This air actuator bends an index or ring finger from the back. It must close the finger at +150 kPa and open it at -85 kPa, aiming at 0.4 and 0.2 N m.

Six clips hold it, 22.5 mm apart along the cloth when straight, with gaps of 14.5 mm between them. Measure from the first clip's middle. The air enters there through a polypropylene spigot, 12.6 mm in diameter, from 0.5 to 3.8 mm. The middle clips have a 13.8 mm bore. The last clip has a 1.3 mm bulkhead, starting 1.5 mm past its middle, with an 11.3 mm slot open toward the cloth, and 6.8 mm of room past its middle.

The cloth's middle layer lies 14 mm from the actuator's axis, and the finger turns 9.5 mm beyond that. The first gap lies on the back of the hand; each of the other four bends from 0° to 45°. The neighbouring actuator is 24 mm away. Expect up to 440,000 cycles. 60,000 a year.

Torque asks for the widest folds that fit beside a neighbour at 24 mm, so the crests are 22 mm across. The roots are 13.2 mm. The mean area of 227 mm² gives 34 N, and 34 × 23.5 mm = 0.80 N m before stiffness. I estimate that 0.39 remains in a fist, just short of the target and to be tested.

Each gap has seven folds. Closed, they take 13.4 mm of the 14.5 mm there. They rest bent at 32°, well on the way to a fist, which shares the strain between opening and closing.

The whole length is blown in one piece in a soft polypropylene blend, so the only joint is the cuff, heat-sealed on its spigot. The least wall is 0.52 mm, with crests of 0.62 mm. Plain 13.6 mm lands lie under the clips. The closed tip has an 11 mm waist for the bulkhead and a 15 mm knob that holds against suction. Fold life needs a cycle test.

The model, in CadQuery:

```python
"""Tight bellows."""

import math
import cadquery as cq

CREST_R = 11
CUFF_R = 6.6  # outside the inlet cuff and the roots
BELLOWS_WALL, CREST_WALL = 0.52, 0.62  # the least wall; the crests gather a little as the folds are set
PALM_FOLD_R, BACK_FOLD_R = 0.6, 0.7  # of crests and roots, in the middle of the wall
BORE_R = CUFF_R - BELLOWS_WALL
BELLOWS = {"Slack": (16.5, 7, 28), "Tight": (14.5, 7, 32), "Short": (11.5, 6, 35), "Thumb": (13.5, 6, 22.5)}
HOLDER_LENGTH = 8
FOOT = 13  # from the axis to the cloth
SNAP_PLAY = 0.1  # between a holder and its shoe or the bellows
PIPE_COLLAR = 1
SEAT_D = 12.2
SPIGOT_D = 12.6
LAND_R = CUFF_R + (SPIGOT_D - SEAT_D) / 2  # outside the plain lands between the folds, and the cuff once it is stretched over its spigot
LAND_RAMP = 0.5  # from a root up to the land
LIP_END = 2.8
BULKHEAD = 1.3
HEAD_END = LIP_END - BULKHEAD - SNAP_PLAY
KEEL_START = 6.8
TIP_WAIST_D, KNOB_D, KNOB_END = 11, 15, KEEL_START - 0.3  # of a bellows' closed tip
WAIST_ROOT_R, SHOULDER_R, KNOB_END_R = 0.2, 1, 2
PANEL_T = 2
CLOTH_Z = FOOT + PANEL_T / 2
LAP_END = 8  # the panel lies over each tab from its root up to here
POCKETS = {
    "Thumb": dict(bellows="Thumb", back=0, free=3, web=(LAP_END, 15), mouth=31.5, height=17, radius=13, slit=None),
    "Finger": dict(bellows="Tight", back=1, free=4, web=(19, 14.5), mouth=40.5, height=18, radius=12.5, slit=(27, 12, 1)),
    "Middle": dict(bellows="Slack", back=1, free=4, web=(19, 15.5), mouth=39, height=17, radius=12.5, slit=(20, 14, 1.2)),
    "Little": dict(bellows="Short", back=0, free=4, web=(14, 13), mouth=36, height=24, radius=12, slit=(23, 18, 6)),
}


def curl(kind, share=1.0):
    """From one end of a span of folds of that kind, a share of the way to its other end."""
    flex, _, angle = BELLOWS[kind]
    radius = flex / math.radians(angle) + CLOTH_Z
    return cq.Location((0, 0, radius)) * cq.Location((0, 0, 0), (0, 1, 0), -angle * share) * cq.Location((0, 0, -radius))


def point(place, x=0, y=0, z=0):
    return cq.Vector((place * cq.Location((x, y, z))).toTuple()[0])


def way(place, x=0, y=0, z=0):
    return point(place, x, y, z) - point(place)


def turned(v, angle):
    """The vector turned about the y axis."""
    c, s = math.cos(math.radians(angle)), math.sin(math.radians(angle))
    return cq.Vector(v.x * c + v.z * s, v.y, v.z * c - v.x * s)


def pitch(size):
    return HOLDER_LENGTH + BELLOWS[POCKETS[size]["bellows"]][0]


def stations(size):
    """The middles of a digit's inlet cap, holders and tip cap along its flat tab; 0 is the one behind the knuckle."""
    return [k * pitch(size) for k in range(-POCKETS[size]["back"], POCKETS[size]["free"] + 1)]


def half_section(points):
    return cq.Workplane("XY").polyline(points).close()


def bellows_profile(kind, side, face):
    """The outside (face 1) or inside (-1) of a bellows on its palm side (1) or its back (-1), from one land to the next, in runs: straight flanks, round crests and roots."""
    count, half, fold = 2 * BELLOWS[kind][1], BELLOWS_WALL / 2, PALM_FOLD_R if side > 0 else BACK_FOLD_R
    crest = CREST_R - half - fold - (CREST_WALL - BELLOWS_WALL) * (face < 0)
    centres = [point(curl(kind, k / count), z=side * (crest if k % 2 else BORE_R + half + fold)) for k in range(count + 1)]
    radii = [face * half + (fold if k % 2 else -fold) for k in range(count + 1)]
    outward = []
    for k, (a, b) in enumerate(zip(centres, centres[1:])):
        slant = math.degrees(math.acos((radii[k] - radii[k + 1]) / (b - a).Length))
        outward.append(turned((b - a).normalized(), -side * slant))
    outward = [cq.Vector(0, 0, side), *outward, way(curl(kind), z=side)]
    runs = []
    for n, (centre, radius, a, b) in enumerate(zip(centres, radii, outward, outward[1:])):
        sense = side if n % 2 else -side
        turn = sense * (math.degrees(math.atan2(sense * a.cross(b).y, a.dot(b))) % 360)
        bend = [centre + turned(a, turn * k / 4) * radius for k in range(5)]
        if runs:
            runs.append([runs[-1][-1], bend[0]])
        runs.append(bend)
    return runs


def ring(a, b):
    """The circle across from a to b, in two halves."""
    middle, reach = (a + b) * 0.5, cq.Vector(0, (a - b).Length / 2, 0)
    return cq.Wire.assembleEdges([cq.Edge.makeThreePointArc(a, middle + reach, b), cq.Edge.makeThreePointArc(b, middle - reach, a)])


def bellows_skin(kind, face):
    """What the outside or the inside of a span of folds encloses: each run is lofted through circles from the palm side's outline across to the back's."""
    runs = [[ring(a, b) for a, b in zip(*pair)] for pair in zip(bellows_profile(kind, 1, face), bellows_profile(kind, -1, face))]
    faces = [band for run in runs for band in cq.Solid.makeLoft(run, len(run) == 2).Faces() if band.geomType() != "PLANE"]
    ends = [cq.Face.makeFromWires(runs[0][0]), cq.Face.makeFromWires(runs[-1][-1])]
    return cq.Workplane(obj=cq.Solid.makeSolid(cq.Shell.makeShell([ends[0], *faces, ends[1]])).fix())


def lands(size):
    """Where the inlet cap, the holders and the tip cap sit on a bellows."""
    half, places = cq.Location((HOLDER_LENGTH / 2, 0, 0)), [cq.Location()]
    for _ in stations(size)[1:]:
        places.append(places[-1] * half * curl(POCKETS[size]["bellows"]) * half)
    return places


def plain_lengths(face):
    """What the outside (face 1) or the inside (-1) of a bellows' cuff, of a land and of its closed tip encloses.
    The tip has a waist for the cap's bulkhead and a knob beyond it; the pinch-off seam crosses the knob's end, clear of the pull."""
    half, mouth = HOLDER_LENGTH / 2, PIPE_COLLAR / 2
    root, wall = (CUFF_R, 0) if face > 0 else (BORE_R, BELLOWS_WALL)
    near, far, waist, knob = HEAD_END - wall, LIP_END + SNAP_PLAY + wall, TIP_WAIST_D / 2 - wall, KNOB_D / 2 - wall
    rise = [(-half, 0), (-half, root), (LAND_RAMP - half, LAND_R - wall)]
    corners = {(near, LAND_R - wall): SHOULDER_R - wall, (near, waist): WAIST_ROOT_R + wall, (far, waist): WAIST_ROOT_R + wall, (far, knob): SHOULDER_R - wall,
               (KNOB_END - wall, knob): KNOB_END_R - wall}
    axis = (0, 0, 0), (1, 0, 0)
    cuff = half_section([(mouth, 0), (mouth, root), (half, root), (half, 0)]).revolve(360, *axis)
    land = half_section([*rise, *[(-x, r) for x, r in rise[::-1]]]).revolve(360, *axis)
    section = cq.Sketch().polygon([*rise, *corners, (KNOB_END - wall, 0), rise[0]])
    for (x, r), radius in corners.items():
        section = section.vertices(cq.selectors.NearestToPointSelector((x, r, 0))).fillet(radius).reset()
    tip = cq.Workplane("XY").placeSketch(section).revolve(360, *axis)
    return cuff, land, tip


def bellows_row(size, span, cuff, land, tip):
    """From the cuff, a span of folds and a plain land in turn, up to the tip."""
    places = lands(size)
    row = [cuff.val().moved(places[0]), *[land.val().moved(place) for place in places[1:-1]], tip.val().moved(places[-1])]
    row += [span.val().moved(place * cq.Location((HOLDER_LENGTH / 2, 0, 0))) for place in places[:-1]]
    return cq.Workplane(obj=row[0].fuse(*row[1:]).clean())


size = "Finger"

# it is blown straight with its folds open, as wide as they are deep, and set to this pitch and curl in hot air; it is drawn as set, with a wall that is even but for the slightly thicker crests
kind = POCKETS[size]["bellows"]
hollow = []
for outside, inside in zip(*([bellows_skin(kind, face), *plain_lengths(face)] for face in (1, -1))):
    hollow.append(outside.cut(inside))

result = bellows_row(size, *hollow)
```
